A digger's boom turns on a pin inside the tower, and its foot is a drum that closes the tower's slot while it turns. This part is the drum's curved wall.

Angles run round the pin from the rear, over the top, with the boom level. Two discs, 133.8 mm across and 6 thick, carry the wall; their outer faces are 116 apart. The tower's cheeks are 122 apart. Rubber lips end at 57° and 235°, at radii of 72 and 70, and must face the wall while the boom swings 20° down and 36.5° up.

The boom, a box 60 wide and 90 deep, is welded on at about 152°. Four 10 mm hoses side by side, 44 mm over all, come in from below and behind, near 309°, and go on into the boom. The pin takes up to 2 kN, and slewing adds 270 Nm sideways. 40 a year.

The lips decide how far the wall reaches. Lowering the boom turns the rear edge up by 20°, and raising it turns the front edge back by 36.5°. So the wall must cover at least 37° to 271.5°. It runs from 25° to 285°, which leaves 12° or more at both ends. The remaining 100° stay open below and behind, where the hoses come in.

It is S235, 3 mm thick, laser-cut and then rolled to 140 mm outside. It fits over the discs with 0.1 mm to spare and welds to them and to the boom. Its width is 116 mm, flush with the discs and 3 mm clear of each cheek.

A window from 128° to 176°, 46 mm wide, lets the hoses into the boom. It is smaller than the box round it, so the boom's weld lies on whole metal. It is cut flat, before rolling.

The model, in CadQuery:

```python
"""Drum skin. The pin's axis is z; x points to the rear and y up."""

import cadquery as cq

SHEET = 3
DRUM_D, DRUM_W, DRUM_ARC = 140, 116, (25, 285)
DRUM_WINDOW, DRUM_WINDOW_W = (128, 176), 46


def arc_band(arc, thickness, width):
    start, end = arc
    return (
        cq.Workplane("XZ")
        .moveTo((DRUM_D - SHEET) / 2, 0)
        .rect(thickness, width)
        .revolve(end - start, (0, 0, 0), (0, 1, 0))
        .rotate((0, 0, 0), (0, 0, 1), start)
    )


skin = arc_band(DRUM_ARC, SHEET, DRUM_W).cut(arc_band(DRUM_WINDOW, 2 * SHEET, DRUM_WINDOW_W))

result = skin
```
